Each driven wheel of a patrol robot has its own stub axle. The part wanted here holds the axle's bearings on the robot's side wall, so that the gearbox inside carries torque only. Distances run outward from the wall's outer face.

- Wall: 6.7 mm thick in all, with a 60.5 mm hole.
- Gearbox: against the wall's inner face, with four M6 threads on an 80 mm circle.
- Bearings: two of 25 × 52 × 15 mm, from −6 to 9 mm and from 26 to 41 mm.
- Shaft seal: 52 mm outside, from 41 to 48 mm.
- Wheel hub: starts at 49 mm.
- Wheel load: 310 N in a hard stop and 1,000 N in jolts, acting at 45 mm.
- Rain and road dirt outside.
- Quantity: 240 a year, two per robot.

All working surfaces are round about one axis, so the housing is turned from 6061 bar and then drilled. Aluminium keeps it light and is stiff enough here: a jolt puts 1,000 × 43.5/32 = 1,360 N on the outer bearing, behind which stand 6 mm of wall.

A 60 mm spigot centres the housing in the wall. A flange of 96 mm diameter and 8 mm thickness spreads the load, and its four 6.6 mm holes let the screws reach through the wall into the gearbox. Rain would creep behind a dry flange to the 60.5 mm hole, where the spigot leaves a gap of 0.25 mm all round. Its face is therefore bedded on liquid gasket, all round and about each screw hole, when the housing is fitted. So are the four screw heads, for their holes lead through the wall too. Whenever the housing has been off, both are cleaned and bedded afresh.

Both bearing seats are 0.015 mm under size, for a light press. A lip with a 46 mm bore stands between them and fixes both outer rings. The outer seat runs on to the end at one diameter, so that bearing and seal share one bore. The body ends at 48 mm, 1 mm short of the hub.

CAD program (CadQuery, mm):

```python
"""Axle housing."""

import cadquery as cq

CLEAR = {3: 3.4, 4: 4.5, 5: 5.5, 6: 6.6, 8: 9, 10: 11}  # ISO 273 medium holes
PRESS = 0.015
SPIGOT_D, HOUSING_D, HOUSING_FLANGE, HOUSING_PCD, HOUSING_IN, HOUSING_OUT, FLANGE_T = 60, 64, 96, 80, -6, 48, 8  # from the side wall
AXLE_BEARING, AXLE_SEAL = (25, 52, 15), (32, 52, 7)  # 6205-2RS, DIN 3760 seal
OUTER_BEARING = HOUSING_OUT - AXLE_SEAL[2] - AXLE_BEARING[2]

seat, lip = (AXLE_BEARING[1] - PRESS) / 2, AXLE_BEARING[1] / 2 - 3

spigot = cq.Workplane("XY").circle(SPIGOT_D / 2).extrude(HOUSING_IN).faces("<Z").edges().chamfer(0.8)
flange = cq.Workplane("XY").circle(HOUSING_FLANGE / 2).extrude(FLANGE_T).edges("%CIRCLE").chamfer(0.5)
barrel = cq.Workplane("XY").circle(HOUSING_D / 2).extrude(HOUSING_OUT).faces(">Z").edges().chamfer(1)
part = flange.union(barrel).union(spigot)

# the outer bearing and the seal share a seat; the lip parts the two bearings
part = part.faces(">Z").workplane().cboreHole(2 * lip, 2 * seat, HOUSING_OUT - OUTER_BEARING)
part = part.faces("<Z").workplane().hole(2 * seat, AXLE_BEARING[2])
part = part.faces(">Z").edges(cq.selectors.RadiusNthSelector(0)).chamfer(0.8)
part = part.faces("<Z").edges(cq.selectors.RadiusNthSelector(0)).chamfer(0.5)

# their heads and the flange's face are bedded on liquid gasket
part = (
    part.copyWorkplane(cq.Workplane("XY", origin=(0, 0, FLANGE_T)))
    .polarArray(HOUSING_PCD / 2, 45, 360, 4)
    .hole(CLEAR[6], FLANGE_T)
)

result = part
```
